Each window robot has two track modules, mirror images of each other, and each needs an outboard cover: 60,000 a year. The cover holds the outer ends of both axle pins and keeps the air out, since the inside is at 3 kPa vacuum.

Datum: midway between the axles. x runs along the track, y up, z outboard from the gearbox face.

- Pins: 3.98 diameter, at x ±26.35, ending at z 27.3. Up to 70 N acts on each end. The inboard cover holds the other end of the idler's pin. The drive wheel's pin is a stub 12 long that only your cover holds, and the wheel bears on it from z 17 to 21.
- Belt: outer radius 25 round each axle, z 4.5 to 19.5. The wheels end at z 21.
- Inboard cover: meets yours at z 12. Its lip stands 1.5 further out, with its outer face at radius 27.45. It has screw bosses at x ±58.2, y 0.
- Chassis: bosses at x ±45, z 29.8, tops at y -4, for 2.9 mm screws. A foam seal lies on the tray, whose top is at y -17.5.

Expect damp air and splashes.

Because the two modules mirror each other, I make the cover symmetrical about x = 0. One ABS mould then serves both sides.

It is an arch with 2 mm walls. Its inner radius is 26.5 mm at the seam and clears the belt by about 1.4 mm after draft, and its end wall starts at z 21.7. A rebate takes the other cover's lip, so the air has no straight way through the seam. The sole is cut at y -16.5 and leaves 1 mm for the squeezed foam seal.

The pins sit in blind seats 6 mm deep, closed by 1.4 mm of plastic so that no air leaks past them. Each seat grips over a straight 4 mm: for the idler's pin, held at both ends, 70 N / (4 x 4) is 4.4 MPa, low for ABS. The stub pin is overhung, and loads its seat harder. The seat opens only from 3.92 to 3.96 mm, so it bears on the pin over 5.6 mm, and the wheel pushes 5.5 mm from the middle of that length: 70 / (4 x 5.6) + 6 x 70 x 5.5 / (4 x 5.6 x 5.6) is about 22 MPa at the mouth. That is roughly half the yield strength of ABS: it holds, but with a margin of only about two. The seat bosses stop 0.3 mm from the wheels and limit their drift.

Two lugs take the screws into the inboard cover. Two ears, 3 mm thick, stand on the chassis bosses.

The part in CadQuery (millimetres):

```python
"""Outer case."""

import math
import cadquery as cq

WALL = 2
DRAFT = 1
RIB_DRAFT = 0.6
LEAD_IN = 0.4
GRIP = 4
PRESS = 0.06
SKIN_LEFT = 1.4  # plastic that closes a blind pin seat
PASS = 3.2
BOSS = 6
PITCH, WHEEL_TEETH, BELT_TEETH = 5, 27, 48  # round teeth of the HTD 5M form
BELT_RUN, BELT_TAKE_UP = PITCH * (BELT_TEETH - WHEEL_TEETH) / 2, 0.2  # the pins stand further apart than the belt asks, to keep it taut
WHEELBASE = BELT_RUN + BELT_TAKE_UP
AXLE = WHEELBASE / 2
WHEEL_AT = 3
WHEEL_W = 18
CASE_R = 26.5
CASE_SPLIT = 12
CASE_W = 21.7
CASE_LOW = 16.5
LAP = 1.5
LUG_X, LUG_T = 58.2, 2.5
EAR_W, EAR_T = 8, 3
OUTER_EAR = (45, -4, 29.8)
PIN_D = 3.98
PIN_END = 27.3
BUSH_D = 8
SIDES = (-1, 1)


def lean(height, draft=DRAFT):
    return abs(height) * math.tan(math.radians(draft))


def arch(z, radius):
    low = CASE_R + 2 * WALL
    return (
        cq.Workplane("XY", origin=(0, 0, z))
        .moveTo(-AXLE - radius, -low)
        .lineTo(AXLE + radius, -low)
        .lineTo(AXLE + radius, 0)
        .tangentArcPoint((-radius, radius))
        .lineTo(-AXLE, radius)
        .tangentArcPoint((-radius, -radius))
        .close()
    )


def turned(profile):
    """A round part about the Z axis, from its (radius, height) points."""
    return cq.Workplane("XZ").polyline(profile).close().revolve(360, (0, 0, 0), (0, 1, 0))


outside = CASE_W + WALL

lugs = (
    cq.Workplane("XY", origin=(0, 0, CASE_SPLIT))
    .pushPoints([(side * (LUG_X - 1.7), 0) for side in SIDES])
    .placeSketch(cq.Sketch().rect(10, BOSS + 0.6).vertices().fillet(BOSS / 2 + 0.2))
    .extrude(LUG_T, taper=RIB_DRAFT)
)
lug_holes = (
    cq.Workplane("XY", origin=(0, 0, CASE_SPLIT))
    .pushPoints([(side * LUG_X, 0) for side in SIDES])
    .circle(PASS / 2)
    .extrude(LUG_T)
)
below = cq.Workplane("XZ", origin=(0, -CASE_LOW, 0)).rect(200, 200).extrude(20)

case = (
    arch(CASE_SPLIT, CASE_R + WALL)
    .extrude(outside - CASE_SPLIT, taper=DRAFT)
    .union(lugs)
    .cut(arch(CASE_SPLIT, CASE_R).extrude(CASE_W - CASE_SPLIT, taper=DRAFT))
    .cut(arch(CASE_SPLIT, CASE_R + 1.05).extrude(LAP + 0.1))
    .cut(below)
    .cut(lug_holes)
)

# Drafted round posts on both faces of the wall
mouth = WHEEL_AT + WHEEL_W + 0.3
post_end = PIN_END + SKIN_LEFT
post_r = (BUSH_D - 0.5) / 2
post = turned([
    (0, mouth),
    (post_r, mouth),
    (post_r + lean(CASE_W - mouth, RIB_DRAFT), CASE_W),
    (post_r + lean(post_end - outside, RIB_DRAFT), outside),
    (post_r, post_end),
    (0, post_end),
])

# Cored holes for pins: a lead-in, draft, and a straight grip at the far end
neck = PIN_END - GRIP
pin_r = (PIN_D - PRESS) / 2
wide_r = pin_r + lean(neck - mouth, RIB_DRAFT)
seat = turned([
    (0, mouth),
    (wide_r + LEAD_IN, mouth),
    (wide_r, mouth + LEAD_IN),
    (pin_r, neck),
    (pin_r, PIN_END),
    (0, PIN_END),
])

for side in SIDES:
    at = (side * AXLE, 0, 0)
    case = case.union(post.translate(at)).cut(seat.translate(at))

along, under, across = OUTER_EAR
ears = (
    cq.Workplane("XY", origin=(0, 0, outside))
    .pushPoints([(side * along, under + EAR_T / 2) for side in SIDES])
    .rect(EAR_W + 0.2, EAR_T + 2 * lean(across - outside, RIB_DRAFT))
    .extrude(across + EAR_W / 2 - outside, taper=RIB_DRAFT)
    .edges(">Z and |Y")
    .fillet(EAR_W / 2 - 0.5)
)
ear_holes = (
    cq.Workplane("XZ", origin=(0, under, across))
    .pushPoints([(side * along, 0) for side in SIDES])
    .circle(PASS / 2)
    .extrude(2 * EAR_T, both=True)
)
case = case.union(ears).cut(ear_holes)

result = case
```
